Dust and water jets must stay out of a robot joint where a plastic cover meets a cast housing.

- The housing is a cylinder, 116 mm outside and 108 mm inside, cut off by a plane at 17° to its cross-section. The seal lies on that cut face.
- The cover's ledge presses on it from about 56 mm radius outward, and stops 2 mm above the face.
- Four screws hold the cover from above, far from the rim, and the cover is thin. The seal must close with little force.
- The cast rim is uneven by a few tenths of a millimetre.
- Nothing may hang into the housing or show outside.
- Temperature -10 to 50 °C. The cover is opened for service.
- Two in each robot, 3,000 a year.

Little force and an uneven rim call for something soft. Closed-cell foam follows the casting and does not soak up water. It is cut flat from sheet with a steel-rule die, which is cheap and needs no mould.

A slanted cut through a cylinder is an ellipse, so the gasket is one too. Its outside is 115.4 mm across and 115.4 / cos 17° = 120.7 mm long. That is 0.3 mm a side smaller than the housing's edge, so that it stays out of sight. Its inside is 108 by 112.9 mm and follows the housing's inner wall. The strip is 3.7 to 3.9 mm wide.

The sheet is 3 mm thick, and the cover's ledge squeezes its outer part by a third, to 2 mm. The ledge begins at about 56 mm radius and the gasket ends at 57.7 mm, so only about 1.7 mm of the strip's width seals; the rest lies free inside the ledge. A few tenths of unevenness then still leave it squeezed all round. Whether it keeps water jets out is to be tested.

The part in FreeCAD (millimetres):

```python
"""Large cap gasket."""

import math
import FreeCAD as App
import Part
from FreeCAD import Vector

EDGE = 0.3
RIM_SLANT = 17
CAP_GASKET = 3


class Size:
    """A joint module. Its z is the joint's axis, with the cap up; the side branch leaves the origin along +x."""

    def __init__(self, r, wall):
        self.r = r
        self.wall = wall

    room_r = property(lambda s: s.r - s.wall)


LARGE = Size(r=58, wall=4)


def rim_axes(r):
    """The half axes of the ellipse in which the slanted rim cuts a cylinder."""
    return r / math.cos(math.radians(RIM_SLANT)), r


def elliptic_disc(r):
    edge = Part.Ellipse(Vector(0, 0, 0), *rim_axes(r)).toShape()
    return Part.Face(Part.Wire([edge])).extrude(Vector(0, 0, CAP_GASKET))


size = LARGE

gasket = elliptic_disc(size.r - EDGE).cut(elliptic_disc(size.room_r))

result = gasket
Part.show(result)
```
